This cover closes a steering servo over its gears and holds their upper axes; X and Y start at the case's middle, Z at its underside. It bears on a 39.1×18.1 mm deck at Z 14.2 with 1.6 mm holes at X 5.4, Y ±7.5, above a 41×20 mm case ending at Z 13.5, takes 2 mm screws up to Z 19.9 at X ±18.1, Y ±7.6, and offers the chassis 4.4 mm holes on 49×10 mm, open endwards by 2.7 mm. At X 11 sits a 6×10×3 mm bearing from Z 22.5 (196 N), at X 1 and −7.4 are 3.2 mm bushes from Z 22.35 to 24.15 with pins ending at 24.8 and 24.3, and below Z 22.35 turn gears up to 7.8 mm in radius and a 1.5 mm pin above Z 20.35, 5.6 mm off the output axis, stopped at ±95° under 211 N; a 15×14×0.2 mm label is glued on top at X −9.1; 10,000 a year.

Bearing seat, bush seats, mounting ears and stops all belong to one piece, and at 10,000 a year a mould makes them together. Glass-filled nylon is stiff enough for the bearing and lets the screws form their own threads, 5.7 mm deep.

- The bearing seat is 9.98 mm for a light press, in a boss 1.3 mm thick. The seat's end is relieved over the inner ring, so only the outer ring touches.
- Two 1.62 mm dowels grip the deck's holes and set the upper axes over the lower ones.
- The rim ends at Z 13.6, 0.1 clear of the case, so the screws clamp the deck and not the rim.
- The roof lies at Z 24.8, level with the longer pin's end, so a small bump covers that pin.
- Stop blocks join wall, roof and bearing boss, and each has a cradle that fits the pin.
- The ears are 2.3 mm thick, with a rib on each.

The part in CadQuery (millimetres):

```python
"""Top cover."""

import math
import cadquery as cq

LENGTH, WIDTH, HEIGHT = 41.0, 20.0, 26.4
CORNER_R = 1.8
UPPER_SEAM = 13.5
SEAM_BREAK = 0.15
DRAFT, PIN_DRAFT = 1.0, 0.5
EDGE_R = 0.3
BLEND_R, FOOT_BLEND_R, BOSS_RING_R = 0.4, 0.2, 0.9
SHOULDER, LOW_SHOULDER, SHOULDER_R = 23.3, 21.3, 1.0
RAMP_FROM, RAMP_TO = 1.0, 3.4
ROOF, ROOF_WIDTH, ROOF_END, ROOF_R = 24.8, 18.2, -19.0, 1.0
PAD_TOP, PAD_X, PAD_LENGTH, PAD_WIDTH, PAD_R = 25.6, -9.1, 17.2, 15.8, 1.2
LABEL_LENGTH = 15.0
LABEL_WIDTH = 14.0
LABEL_R = 1.8
LABEL_SUNK = 0.25
LABEL_GAP = 0.1
BUMP_D = 4.2
BOSS_FOOT_D, BOSS_RING_D, BOSS_RING, BOSS_TOP_D = 14.6, 13.2, 26.0, 10.8
NOTCHES, NOTCH_D = 5, 2.5
EAR_SPAN, EAR_LOW, EAR_TOP, EAR_R = 54.0, 16.5, 18.8, 1.5
MOUNT_X, MOUNT_Y, MOUNT_D, MOUNT_SLOT = 49.0, 10.0, 4.4, 2.7  # standard-size servo mount, 49 x 10
RIB_WIDTH, RIB_END, RIB_ROOT_HIGH, RIB_END_HIGH = 2.0, 24.8, 1.1, 0.8
OUTPUT_X = 11.0
CENTRE_X = 1.0
MOTOR_X = -7.4
WALL, FLOOR, RIM = 1.0, 0.8, 0.8
BAY_R = 0.8
ROOM_WALL, REBATE_R = 1.3, 1.1
FIT = 0.05  # play a side at the stop pin and at the gear pins' ends
LEAD_IN = 0.3
SCREW_X, SCREW_Y, SCREW_BOSS_R = 18.1, 7.6, 2.0
SCREW_PILOT = 1.75
DECK_LOW, DECK_TOP = 13.0, 14.2
SEAM_GAP = 0.1  # the top cover bears on the deck and stands off the middle case, so the screws always clamp the deck
DOWEL_X, DOWEL_Y, DOWEL_D, DOWEL_LENGTH, DOWEL_GRIP, PILLAR_D = 5.4, 7.5, 1.6, 1.6, 0.02, 2.2  # these locate the deck to the top cover
TOWER_ROOF = 15.8
END_PLAY = 0.1
THRUST_GAP = 0.05
FACE_GAP, OUTPUT_GAP = 0.4, 0.3  # over wheels 1 and 2; over the output wheel, which cannot rise
BREAK = 0.1
WHEEL_1_FACE, WHEEL_2_FACE, WHEEL_3_FACE, OUTPUT_FACE = 0.8, 1.2, 1.6, 3.0
CENTRE_PIN_LENGTH = 11.8
TOWER_PIN_LENGTH = 7.8
PIN_SEAT = 2.0
FLANGE_THICK = 0.3
COVER_BUSH_D, COVER_BUSH_LENGTH, SMALL_LEAD_IN = 3.2, 1.8, 0.2
COVER_GRIP = 0.02
GEAR_1_Z = DECK_TOP + FLANGE_THICK + THRUST_GAP
WHEEL_2_Z = GEAR_1_Z + WHEEL_1_FACE + FACE_GAP
PINION_3_Z = WHEEL_2_Z + WHEEL_2_FACE + FACE_GAP
WHEEL_3_Z = PINION_3_Z + OUTPUT_FACE + OUTPUT_GAP
GEARS_TOP = WHEEL_3_Z + WHEEL_3_FACE
COVER_BUSH_Z = GEARS_TOP + END_PLAY
TOWER_PIN_Z = TOWER_ROOF + 0.7
OUTPUT_Z = PINION_3_Z
UPPER_BEARING = (6.0, 10.0, 3.0)
UPPER_BEARING_Z = 22.5
RING = 0.5  # a bearing ring's section
SHAFT_HOLE_D = 6.2
STOP_RADIUS = 5.6
STOP_D = 1.5
STOP_BLOCK, STOP_GAP = 3.0, 0.2
TRAVEL = 95  # to each stop
OUTPUT_TOP = OUTPUT_Z + OUTPUT_FACE


def level(z, x=0):
    return cq.Workplane("XY", origin=(x, 0, z))


def face_at(body, z):
    """The largest level face at that height."""
    faces = [f for f in body.faces("|Z").vals() if abs(f.Center().z - z) < 0.01]
    return max(faces, key=lambda f: f.Area())


def polar(radius, angle):
    return radius * math.cos(angle), radius * math.sin(angle)


def rounded(length, width, radius):
    """A rectangle with rounded corners."""
    return cq.Sketch().rect(length, width).vertices().fillet(radius)


def lead_in(d, x, y, z, size=LEAD_IN):
    """The cone that cuts the lead-in of a bore that opens at z and runs up."""
    return cq.Workplane(obj=cq.Solid.makeCone(d / 2 + size, d / 2 - size, 2 * size, cq.Vector(x, y, z)))


def inside(wall, boss_r, corner_r):
    """The room within a wall, between the four screw bosses."""
    x, y = LENGTH / 2 - wall, WIDTH / 2 - wall
    bay_x, bay_y = SCREW_X - boss_r, SCREW_Y - boss_r
    corners = [
        (x, -bay_y), (x, bay_y), (bay_x, bay_y), (bay_x, y), (-bay_x, y), (-bay_x, bay_y),
        (-x, bay_y), (-x, -bay_y), (-bay_x, -bay_y), (-bay_x, -y), (bay_x, -y), (bay_x, -bay_y),
        (x, -bay_y),
    ]
    return (
        cq.Sketch()
        .polygon(corners)
        .vertices(cq.selectors.BoxSelector((-bay_x - 0.01, -bay_y - 0.01, -1), (bay_x + 0.01, bay_y + 0.01, 1)))
        .fillet(boss_r)
        .reset()
        .vertices("<X or >X or <Y or >Y")
        .fillet(corner_r)
        .reset()
    )


def roof_outline(r, end):
    """The gear roof: square over the motor, a half circle round the output."""
    return (
        cq.Sketch()
        .segment((OUTPUT_X, r), (end, r))
        .segment((end, -r))
        .segment((OUTPUT_X, -r))
        .arc((OUTPUT_X, -r), (OUTPUT_X + r, 0.0), (OUTPUT_X, r))
        .assemble()
    )


def top_skin():
    """The top cover's outside."""
    # Body, with the ramp down to the low shoulder
    skin = level(EAR_LOW).placeSketch(rounded(LENGTH, WIDTH, SHOULDER_R)).extrude(SHOULDER - EAR_LOW, taper=DRAFT)
    skin = skin.cut(
        cq.Workplane("XZ")
        .polyline([(RAMP_FROM, SHOULDER), (RAMP_TO, LOW_SHOULDER), (LENGTH, LOW_SHOULDER), (LENGTH, SHOULDER)])
        .close()
        .extrude(WIDTH, both=True)
    )
    rim = [
        e for e in skin.edges().vals()
        if e.BoundingBox().zmin > LOW_SHOULDER - 0.01 and e.Center().y ** 2 + (e.Center().x - RAMP_FROM) ** 2 > WIDTH
    ]
    skin = skin.newObject(rim).fillet(EDGE_R)

    # Ears: a flange that blends into the walls and into the two ribs, trimmed to the case's width
    skin = skin.union(level(EAR_LOW).rect(EAR_SPAN + 2 * WALL, WIDTH + 2 * WALL).extrude(EAR_TOP - EAR_LOW))
    root = LENGTH / 2 - WALL / 2
    rib = (
        cq.Workplane("XZ")
        .polyline([
            (root, EAR_TOP),
            (RIB_END, EAR_TOP),
            (RIB_END - EDGE_R, EAR_TOP + RIB_END_HIGH),
            (root, EAR_TOP + RIB_ROOT_HIGH),
        ])
        .close()
        .extrude(RIB_WIDTH / 2, both=True)
    )
    rib_edges = [e for e in rib.edges().vals() if e.Center().z > EAR_TOP + 0.01 and e.Center().x > root + 0.01]
    rib = rib.newObject(rib_edges).fillet(FOOT_BLEND_R)
    skin = skin.union(rib).union(rib.mirror("YZ"))
    skin = skin.newObject(face_at(skin, EAR_TOP).innerWires()[0].Edges()).fillet(BLEND_R)
    skin = skin.intersect(
        level(EAR_LOW).placeSketch(rounded(EAR_SPAN, WIDTH, EAR_R)).extrude(HEIGHT - EAR_LOW, taper=DRAFT)
    )
    skin = skin.cut(level(EAR_LOW).rarray(MOUNT_X, MOUNT_Y, 2, 2).circle(MOUNT_D / 2).extrude(HEIGHT - EAR_LOW))
    skin = skin.cut(level(EAR_LOW).rarray(EAR_SPAN, MOUNT_Y, 2, 2).rect(MOUNT_D, MOUNT_SLOT).extrude(HEIGHT - EAR_LOW))

    # Skirt under the ears
    skin = skin.union(
        level(EAR_LOW).placeSketch(rounded(LENGTH, WIDTH, CORNER_R)).extrude(UPPER_SEAM + SEAM_GAP - EAR_LOW)
    )
    skin = skin.faces("<Z").edges().chamfer(SEAM_BREAK)

    # Gear roof
    roof = roof_outline(ROOF_WIDTH / 2, ROOF_END).vertices("<X").fillet(ROOF_R)
    skin = skin.union(level(LOW_SHOULDER).placeSketch(roof).extrude(ROOF - LOW_SHOULDER, taper=DRAFT))
    skin = skin.faces(">Z").edges().fillet(EDGE_R)

    # Label pad
    skin = skin.union(
        level(ROOF, PAD_X).placeSketch(rounded(PAD_LENGTH, PAD_WIDTH, PAD_R)).extrude(PAD_TOP - ROOF, taper=DRAFT)
    )
    skin = skin.faces(">Z").edges().fillet(EDGE_R)
    skin = skin.newObject(face_at(skin, ROOF).innerWires()[0].Edges()).fillet(FOOT_BLEND_R)
    label = rounded(LABEL_LENGTH + 2 * LABEL_GAP, LABEL_WIDTH + 2 * LABEL_GAP, LABEL_R + LABEL_GAP)
    skin = skin.cut(level(PAD_TOP, PAD_X).placeSketch(label).extrude(-LABEL_SUNK))

    # Output boss with its five notches, and the bump over the centre pin
    boss = (
        cq.Workplane("XZ")
        .polyline([
            (0, ROOF),
            (BOSS_FOOT_D / 2, ROOF),
            (BOSS_RING_D / 2, BOSS_RING),
            (BOSS_TOP_D / 2, BOSS_RING),
            (BOSS_TOP_D / 2, HEIGHT),
            (0, HEIGHT),
        ])
        .close()
        .revolve(360, (0, 0, 0), (0, 1, 0))
        .faces(">Z")
        .edges()
        .fillet(SEAM_BREAK)
    )
    boss = boss.newObject(face_at(boss, BOSS_RING).outerWire().Edges()).fillet(BOSS_RING_R)
    boss = boss.cut(
        level(ROOF).polarArray(BOSS_FOOT_D / 2, 0, 360, NOTCHES).circle(NOTCH_D / 2).extrude(HEIGHT - ROOF)
    )
    skin = skin.union(boss.translate((OUTPUT_X, 0, 0)))

    bump = level(ROOF, CENTRE_X).circle(BUMP_D).extrude(-WALL)  # the patch of roof that it blends into
    bump = bump.union(level(ROOF, CENTRE_X).circle(BUMP_D / 2).extrude(HEIGHT - ROOF, taper=DRAFT))
    bump = bump.faces(">Z").edges().fillet(SEAM_BREAK)
    bump = bump.newObject(face_at(bump, ROOF).innerWires()[0].Edges()).fillet(BLEND_R)
    return skin.union(bump)


def top_room():
    """All that is hollow under the top cover's skin."""
    bearing_top = UPPER_BEARING_Z + UPPER_BEARING[2]
    cradle_x, cradle_y = polar(STOP_RADIUS, math.radians(TRAVEL) - FIT / STOP_RADIUS)

    # Gear room, following the shoulders, the roof and the pad
    high = SHOULDER - WALL - UPPER_SEAM
    lean = high * math.tan(math.radians(DRAFT))
    foot = inside(ROOM_WALL, SCREW_BOSS_R + FIT, BAY_R)
    head = inside(ROOM_WALL + lean, SCREW_BOSS_R + FIT + lean, BAY_R - lean)
    room = level(UPPER_SEAM).placeSketch(foot, head.moved(cq.Location(cq.Vector(0, 0, high)))).loft(ruled=True)
    room = room.cut(
        cq.Workplane("XZ")
        .polyline([
            (RAMP_FROM - WALL / 2, SHOULDER - WALL),
            (RAMP_TO - WALL / 2, LOW_SHOULDER - WALL),
            (LENGTH, LOW_SHOULDER - WALL),
            (LENGTH, SHOULDER - WALL),
        ])
        .close()
        .extrude(WIDTH, both=True)
    )
    room = room.union(
        level(LOW_SHOULDER - WALL)
        .placeSketch(roof_outline(ROOF_WIDTH / 2 - WALL, -SCREW_X + SCREW_BOSS_R + WALL / 5))
        .extrude(ROOF - LOW_SHOULDER, taper=DRAFT)
    )
    room = room.union(
        level(SHOULDER - WALL, ROOF_END + WALL + SCREW_BOSS_R)
        .placeSketch(rounded(2 * SCREW_BOSS_R, 2 * (SCREW_Y - SCREW_BOSS_R - WALL / 5), BAY_R))
        .extrude(ROOF - SHOULDER)
    )
    room = room.faces(">Z").edges().fillet(EDGE_R)
    room = room.union(
        level(ROOF - WALL, PAD_X + WALL / 2)
        .placeSketch(rounded(PAD_LENGTH - 3.6 * WALL, PAD_WIDTH - 2 * WALL, PAD_R))
        .extrude(PAD_TOP - LABEL_SUNK - FLOOR - ROOF + WALL)
    )
    room = room.faces(">Z").edges().fillet(EDGE_R)

    # Pillars that hold the deck down beside the last mesh
    pillar_y = DOWEL_Y + PILLAR_D / 2
    room = room.cut(
        level(DECK_TOP)
        .pushPoints([(DOWEL_X, pillar_y), (DOWEL_X, -pillar_y)])
        .slot2D(2 * PILLAR_D, PILLAR_D, 90)
        .extrude(ROOF - DECK_TOP, taper=-PIN_DRAFT)
    )

    # Rebate for the deck, and pilots for the case screws
    room = room.union(
        level(UPPER_SEAM)
        .placeSketch(rounded(LENGTH - 2 * RIM, WIDTH - 2 * RIM, REBATE_R))
        .extrude(DECK_TOP - UPPER_SEAM)
    )
    for x, shoulder in ((SCREW_X, LOW_SHOULDER), (-SCREW_X, SHOULDER)):
        room = room.union(
            level(DECK_TOP)
            .pushPoints([(x, SCREW_Y), (x, -SCREW_Y)])
            .circle(SCREW_PILOT / 2)
            .extrude(shoulder - FLOOR - DECK_TOP, taper=PIN_DRAFT)
        )
        for y in (SCREW_Y, -SCREW_Y):
            room = room.union(lead_in(SCREW_PILOT, x, y, DECK_TOP))

    # Bosses for the bearing and the bushes
    boss_high = HEIGHT - UPPER_BEARING_Z
    bosses = (
        level(UPPER_BEARING_Z, (MOTOR_X + OUTPUT_X) / 2)
        .rect(OUTPUT_X - MOTOR_X, ROOM_WALL)
        .extrude(boss_high)
        .union(level(UPPER_BEARING_Z, OUTPUT_X).circle(UPPER_BEARING[1] / 2 + ROOM_WALL).extrude(boss_high))
        .union(level(UPPER_BEARING_Z, CENTRE_X).circle(COVER_BUSH_D / 2 + ROOM_WALL).extrude(boss_high))
        .union(level(UPPER_BEARING_Z, MOTOR_X).circle(COVER_BUSH_D / 2 + ROOM_WALL).extrude(boss_high))
    )
    room = room.cut(bosses)

    # Bearing seat, relieved over the inner ring
    room = (
        room
        .union(level(UPPER_BEARING_Z, OUTPUT_X).circle((UPPER_BEARING[1] - COVER_GRIP) / 2).extrude(UPPER_BEARING[2]))
        .union(lead_in(UPPER_BEARING[1], OUTPUT_X, 0, UPPER_BEARING_Z))
        .union(level(bearing_top, OUTPUT_X).circle(UPPER_BEARING[1] / 2 - RING).extrude(BREAK))
        .union(level(bearing_top, OUTPUT_X).circle(SHAFT_HOLE_D / 2).extrude(HEIGHT - bearing_top))
    )

    # Two stop blocks, joined to wall, roof and boss, each with a cradle for the pin
    stop_z = OUTPUT_TOP + STOP_GAP
    blocks = (
        level(stop_z, OUTPUT_X + cradle_x - STOP_BLOCK / 2)
        .rect(STOP_BLOCK, WIDTH)
        .extrude(HEIGHT - OUTPUT_TOP)
        .cut(level(stop_z, OUTPUT_X).circle(UPPER_BEARING[1] / 2 + FIT).extrude(HEIGHT - OUTPUT_TOP))
    )
    room = room.cut(blocks)
    room = room.union(
        level(OUTPUT_TOP)
        .pushPoints([(OUTPUT_X + cradle_x, cradle_y), (OUTPUT_X + cradle_x, -cradle_y)])
        .circle(STOP_D / 2 + FIT)
        .extrude(UPPER_BEARING_Z - OUTPUT_TOP)
    )
    room = room.union(lead_in(UPPER_BEARING[1] + 2 * FIT, OUTPUT_X, 0, stop_z, SEAM_BREAK))

    # Bush seats, and room for the ends of the pins
    for x, top in ((CENTRE_X, DECK_LOW + CENTRE_PIN_LENGTH), (MOTOR_X, TOWER_PIN_Z + TOWER_PIN_LENGTH)):
        room = (
            room
            .union(
                level(UPPER_BEARING_Z, x)
                .circle(COVER_BUSH_D / 2)
                .extrude(COVER_BUSH_Z + COVER_BUSH_LENGTH - UPPER_BEARING_Z)
            )
            .union(lead_in(COVER_BUSH_D, x, 0, UPPER_BEARING_Z, SMALL_LEAD_IN))
            .union(level(top + 2 * END_PLAY, x).circle(PIN_SEAT / 2 + FIT).extrude(-WALL))
        )
    return room


def top_dowels():
    return (
        level(DECK_TOP)
        .pushPoints([(DOWEL_X, DOWEL_Y), (DOWEL_X, -DOWEL_Y)])
        .circle((DOWEL_D + DOWEL_GRIP) / 2)
        .extrude(-DOWEL_LENGTH)
        .faces("<Z")
        .edges()
        .chamfer(LEAD_IN)
    )


result = top_skin().cut(top_room()).union(top_dowels())
```
